We need the pivot for a small friction hinge. It sits fast in one half and clamps the other half against it with 550 N, while that half swings 90° each way.

Heights are from the hinge's middle plane. The fixed half has a bore 8 across from -0.5 to -9, where it opens into a recess 20 across that is free down to -15. The moving half turns on a plain bush, 6 inside, from 2 to 10. On it lie a washer to 11.5, disc springs to 15.6, a flat washer to 17.2 and an M6 locknut to 24.2.

The first washer must never turn on the pivot, or the swinging half would work the nut loose. Its hole is 6.1 across with one flat, 2.55 from the middle. Indoors, dry. 6,000 a year.

The part is round except for one flat, so it is turned from free-cutting bar, and zinc plated against rust.

A head 12 across and 3 thick takes the pull on the recess's floor. Next to it a knurled seat of 8.05 is pressed into the 8 mm bore and stops the pin from turning. The journal is 5.98, for a running fit in the bush.

The flat lies 2.5 from the middle, 0.05 inside the washer's. It starts at 9.6, just under the bush's end, so the washer always seats fully. The thread's root has a radius of about 2.4, so the flat takes only thread crests and the core stays whole: 550 N / 17.9 mm² = 31 MPa.

The M6 thread starts at 13, under the springs, so no shoulder stops the nut before they are pressed. The pin ends at 25, 0.8 past the nut.

The model, in build123d:

```python
"""Wrist pin."""

import math
from types import SimpleNamespace
from build123d import *

NECK = 3
LINING_T = 1
SEAT_Z = 9
RIM_Z = LINING_T / 2
KEY_T, BUSH_T, PRESS, SPRINGS = 1.5, 1, 0.05, 5
SPRING_Z = SEAT_Z + BUSH_T + KEY_T


def hinge(**sizes):
    h = SimpleNamespace(**sizes)
    h.neck = h.barrel + NECK
    h.wall = h.barrel - h.rim
    h.boss = h.bore / 2 + 1.8  # carries the pin and the bush up to the middle, so that a stop shears the pin and doesn't bend it
    h.stack_z = SPRING_Z + SPRINGS * sum(h.spring[1:])
    h.nut_z = h.stack_z + h.washer[2]
    h.tip = math.ceil(h.nut_z + h.nut[2] + 0.5)
    h.thread_z = math.floor(h.stack_z - 2)  # the thread runs on under the springs, and no shoulder stops the nut
    h.journal = h.pin - 0.02  # f7, as composite bushes take
    h.flat = round(0.41 * h.pin, 1)  # at the thread's root
    return h


WRIST = hinge(barrel=29, rim=4.5, hub=12.8, sleeve=29, recess=10, pin=6, pitch=1, bore=8, crank=0, low=-90, high=90, cap=14,
              bush=(8, 12), spring=(12.5, 0.7, 0.12), washer=(12, 6.4, 1.6), nut=(10, 5.2, 7))


def rounded(corners):
    """The corners (x, y, radius if round) of a closed outline, each as its entry, the middle of its arc (or None) and its exit."""
    out = []
    for before, here, after in zip([corners[-1], *corners], corners, [*corners[1:], corners[0]]):
        p = Vector(here[:2])
        if len(here) == 2:
            out.append((p, None, p))
            continue
        a, b = (Vector(before[:2]) - p).normalized(), (Vector(after[:2]) - p).normalized()
        half = math.acos(a.dot(b)) / 2
        reach = here[2] / math.tan(half)
        out.append((p + a * reach, p + (a + b).normalized() * (here[2] / math.sin(half) - here[2]), p + b * reach))
    return out


def outline(corners):
    """The face inside those corners."""
    spots = rounded(corners)
    with BuildSketch() as face:
        with BuildLine():
            for (entry, middle, leave), (onward, _, _) in zip(spots, [*spots[1:], spots[0]]):
                if middle is not None:
                    ThreePointArc(entry, middle, leave)
                if (onward - leave).length > 1e-5:
                    Line(leave, onward)
        make_face()
    flat = face.sketch.face()
    return flat if flat.normal_at().Z > 0 else -flat


def section(corners):
    """A half section (radius, z), to revolve about z."""
    return Plane.XZ * outline(corners)


PIN_HEAD, FLAT_Z = 3, SEAT_Z + BUSH_T - 0.4


def pin_profile(h):
    """Head, knurled seat, journal and thread: radius and z, from the tip back."""
    head, seat, shank = h.bore / 2 + 2, (h.bore + PRESS) / 2, h.journal / 2
    return [(shank - 0.6 * h.pitch, h.tip), (shank, h.tip - 0.6 * h.pitch), (shank, -RIM_Z),
            (seat - 0.4, -RIM_Z), (seat, -RIM_Z - 0.4), (seat, -SEAT_Z), (head, -SEAT_Z), (head, -SEAT_Z - PIN_HEAD)]


h = WRIST

with BuildPart() as pin:
    revolve(section([(0, h.tip), *pin_profile(h), (0, -SEAT_Z - PIN_HEAD)]), Axis.Z)
    with Locations((h.flat, 0, FLAT_Z)):  # flat for the keyed washer
        Box(h.pin, h.pin, h.tip, align=(Align.MIN, Align.CENTER, Align.MIN), mode=Mode.SUBTRACT)

result = pin.part
```
